- The long member of an aircraft's landing leg, between a metal holder at the pivot and a clamp at the foot.
- Datum: the leg's pivot; distances run down the leg.
- Holder: a 25.06 mm bore from 26 to 62 mm. A 5 mm pin crosses it at 45 mm, parallel to the pivot.
- Foot clamp: a 25 mm bore from 262 mm to its floor at 320 mm.
- A spring's collar clamps round the outside at 140 mm.
- In a hard landing the foot, at 334 mm, is pushed sideways with 54 N, square to the pin.
- The foot should give no more than 1 mm under that load.
- The servo lifts the leg in flight, so mass counts.
- 3,000 a year.

Holder and clamp set the outside at 25 mm and the length at 320 − 26 = 294 mm. Material and wall are left to choose, and stiffness decides both.

Carbon fibre tube is light and stiff. The lever from pin to foot is 289 mm. With a 1.5 mm wall the second moment is 7,676 mm⁴, and 54 × 289³ / (3 × 70,000 × 7,676) = 0.8 mm. A 1 mm wall has 5,438 mm⁴ and would give 1.1 mm, over the limit. Stress is low: 15,500 / 614 mm³ = 25 MPa at the pin.

The tube is sawn to length and drilled once, 5.1 mm right through, 19 mm from its upper end. The hole lies parallel to the pivot. That puts it at the middle of the bending section, where it costs almost no strength.

The model, in build123d:

```python
"""Leg tube. Its origin is the middle of its upper end, 26 mm down the leg from the pivot; z runs down the leg, and y lies parallel to the pivot."""

import math
from collections import namedtuple
from build123d import *

PITCH = {2: 0.4, 2.5: 0.45, 3: 0.5, 4: 0.7, 5: 0.8}
tube_d = 25
thick_wall = 1.5
leg_len = 334
link_pin = 45
holder_seat = 26
tee_seat = 14


def outline(points, plane=Plane.XY):
    """A face through corners (x, y) or (x, y, radius)."""
    if sum(a[0] * b[1] - b[0] * a[1] for a, b in zip(points, [*points[1:], points[0]])) < 0:
        points = points[::-1]
    corners, ends = [Vector(*p[:2]) for p in points], []
    for k, (p, at) in enumerate(zip(points, corners)):
        back, on = (corners[k - 1] - at).normalized(), (corners[(k + 1) % len(points)] - at).normalized()
        half, r = math.radians(back.get_angle(on)) / 2, p[2] if len(p) > 2 else 0
        ends.append((at + back * (r / math.tan(half)), at + (back + on).normalized() * (r / math.sin(half) - r), at + on * (r / math.tan(half))) if r else (at,))
    edges = []
    for this, following in zip(ends, ends[1:] + ends[:1]):
        if len(this) == 3:
            edges.append(Edge.make_three_point_arc(*this))
        if (this[-1] - following[0]).length > 1e-6:
            edges.append(Edge.make_line(this[-1], following[0]))
    face = Face(Wire(edges))
    return plane * (face if face.normal_at().Z > 0 else -face)


def turned(profile, plane=Plane.XY, mode=Mode.ADD):
    """Revolves corners (radius, z) about the plane's z."""
    return revolve(outline(profile, Plane(plane.origin, x_dir=plane.x_dir, z_dir=-plane.y_dir)), Axis(plane.origin, plane.z_dir), mode=mode)


def sleeve(bore, outer, z0, z1, edge=0):
    """Profile of a ring; edge chamfers the outside."""
    rim = [(outer / 2 - edge, z0), (outer / 2, z0 + edge), (outer / 2, z1 - edge), (outer / 2 - edge, z1)] if edge else [(outer / 2, z0), (outer / 2, z1)]
    return [(bore / 2, z0), *rim, (bore / 2, z1)]


Bore = namedtuple("Bore", "at along d depth kind", defaults=["plain"])  # kind: plain, reamed, dowel (blind, reamed), floor (flat-ended), tapped (through) or blind (tapped)
RUN_OUT = 1.6


def drill(holes):
    """Cuts each hole from its mouth. A blind thread has its core hole and the drill's point beyond it."""
    for hole in holes:
        r, profile = hole.d / 2, [(0, hole.depth)]
        if hole.kind == "blind":
            core = (hole.d - PITCH[hole.d]) / 2
            profile = [(core, hole.depth), (core, hole.depth + RUN_OUT), (0, hole.depth + RUN_OUT + 0.6 * core)]
        if hole.kind == "dowel":
            profile = [(r - 0.1, hole.depth), (r - 0.1, hole.depth + 0.5), (0, hole.depth + 0.5 + 0.6 * (r - 0.1))]
        turned([(0, 0), (r, 0), (r, hole.depth), *profile], Plane(hole.at, z_dir=hole.along), Mode.SUBTRACT)


leg_tube_len = leg_len - tee_seat - holder_seat
leg_tube_holes = [Bore((0, tube_d / 2, link_pin - holder_seat), (0, -1, 0), 5.1, tube_d)]
d = tube_d
wall = thick_wall
length = leg_tube_len
holes = leg_tube_holes

with BuildPart() as tube:
    turned(sleeve(d - 2 * wall, d, 0, length))
    drill(holes)

result = tube.part
```
